The rating label of a floor-cleaning robot goes on its underside.

- It sits on a flat, round face of black ABS, 70 mm across, which is the lowest part of the body, 3 mm above the floor. The face can rub on the edge of a rug.
- A moulded border line will follow the label's outline, up to 1.2 mm outside it, and must also stay on the flat.
- It has to cover a 6 mm gate mark at the centre of the face.
- It carries the rating, the maker's address and the safety marks in legible print, so use the face well.
- 60,000 a year, applied by hand at the end of the line.

Text wants a wide rectangle, and the round face limits its diagonal. I choose 57 x 33 mm. With the border line it grows to 59.4 x 35.4 mm, whose half diagonal is 34.6 mm, just inside the 35 mm radius of the flat. Placed within 1 mm of the centre, it hides the gate mark with plenty to spare.

The face may rub on rugs, so paper is out. I use self-adhesive PET film, which doesn't tear or soak up cleaning water. At 0.1 mm thick it takes almost nothing from the 3 mm under the body and offers a rug little edge to lift. The corners are rounded to 0.5 mm, because a sharp corner is where a label starts to peel.

It is die-cut from the printed roll, so the outline costs no extra step and the labels arrive ready to peel off.

The model, in CadQuery:

```python
"""Label."""

import cadquery as cq

LABEL_W = 57
LABEL_L = 33
FILM = 0.1

result = (
    cq.Workplane("XY")
    .box(LABEL_W, LABEL_L, FILM, centered=(True, True, False))
    .edges("|Z")
    .fillet(0.5)
)
```
